We need a front top panel for a wooden toy car. It ties two upright frames together and keeps a child from lifting out the battery cells without a screwdriver.

The datum is midway between the two frame seats, which lie 24 mm to either side and slope nose down by 14°. Each seat has a tenon 10 mm long, 2.5 mm thick and 2.1 mm high, slit for a 2 mm tapping screw with a 5.6 mm washer head. The screw reaches 7 mm under its head, and the slit runs 5 mm below the seat.

Two AA cells, 14.3 mm thick, lie side by side below, 7.7 mm off centre, in a tray whose end walls stand 15.5 mm behind the datum and 43.5 mm ahead. The cells' tops are 10.5 mm below it, and the end walls' tops 11.5 mm. A switch blade swings upright at the tray's front end and must stay free for a finger. A hand may press on the middle with 80 N. Build 20,000 a year.

A flat panel on two tenons needs only a profile, so this is laser-cut 2.5 mm plywood. That thickness stands 0.4 mm above the tenons, so the washer heads clamp it, and it lets each screw reach 4.5 mm below the seat, just short of the slit's end.

The nose reaches 27.5 mm ahead of the seats. There the slope brings the underside to about 4 mm above the cells, too little to tip one out over the tray's front wall. At their rear ends the room is about 13 mm, and that lets a cell out backward. Tilted like the panel, it has (11.5 + 15.5 × tan 14°) × cos 14°, or 14.9 mm, between the rear wall's top edge and the underside, and it is 14.3 mm thick. So with the seats at the brief's height the panel does not keep the cells in, and a longer one would leave the same gap. I ask the frames' designer to cut both seats 2 mm lower, which this flat panel suits unchanged. That leaves (9.5 + 15.5 × tan 14°) × cos 14°, or 13 mm, there and about 2 mm under the nose. Then I would still test whether a cell can be worked out. The nose still ends some 16 mm short of the switch, so a finger gets in.

The panel is 75 mm wide, with its rear edge hollowed. Three chevron slots are decoration, and they cost strength: on the centre line 35.4 mm of wood remains. With 80 N in the middle of the 48 mm span, the stress is 80 × 48 / 4 over 35.4 × 2.5² / 6, or 26 MPa. The slanted strips make that rough, so I would load a sample. The face grain runs from frame to frame, as the model notes, and the cutting drawing must say so. The other way only the middle ply of three carries, some 0.8 mm thick, and at over 200 MPa it would break.

The model, in CadQuery:

```python
"""Canopy, drawn flat: the origin is the datum, on the underside; x runs forward down the slope, and z stands square to the panel."""

import cadquery as cq

PLY = 2.5  # three plies; the face grain runs along y, from frame to frame
FRAME_Y = 24  # middle of each side frame
SIDES = (-1, 1)  # right, left
TENON_W = 10
JOINT_PLAY = 0.15
CANOPY_Y = 37.5
CANOPY_NOSE_X, CANOPY_SHOULDER_X, CANOPY_HORN_X, CANOPY_HOLLOW_X = 27.5, 15.5, -27.5, -19
CANOPY_R = 2
CHEVRON = [(3, 0), (-13.3, 18), (-17, 18), (-0.7, 0)]
CHEVRONS, CHEVRON_PITCH = 3, 9.8


def both_halves(half):
    """A whole outline from its left half; points on the centre line stand once."""
    return half + [(x, -y) for x, y in reversed(half) if y]


canopy = (
    cq.Workplane("XY")
    .moveTo(CANOPY_HORN_X, -CANOPY_Y)
    .lineTo(CANOPY_SHOULDER_X, -CANOPY_Y)
    .lineTo(CANOPY_NOSE_X, 0)
    .lineTo(CANOPY_SHOULDER_X, CANOPY_Y)
    .lineTo(CANOPY_HORN_X, CANOPY_Y)
    .threePointArc((CANOPY_HOLLOW_X, 0), (CANOPY_HORN_X, -CANOPY_Y))
    .close()
    .extrude(PLY)
    .edges("|Z")
    .fillet(CANOPY_R)
)

chevron = cq.Workplane("XY").polyline(both_halves(CHEVRON)).close().extrude(PLY)
for k in range(CHEVRONS):
    canopy = canopy.cut(chevron.translate((k * CHEVRON_PITCH, 0, 0)))

mortises = (
    cq.Workplane("XY")
    .pushPoints([(0, side * FRAME_Y) for side in SIDES])
    .rect(TENON_W + JOINT_PLAY, PLY + JOINT_PLAY)
    .extrude(PLY)
)
canopy = canopy.cut(mortises)

result = canopy
```
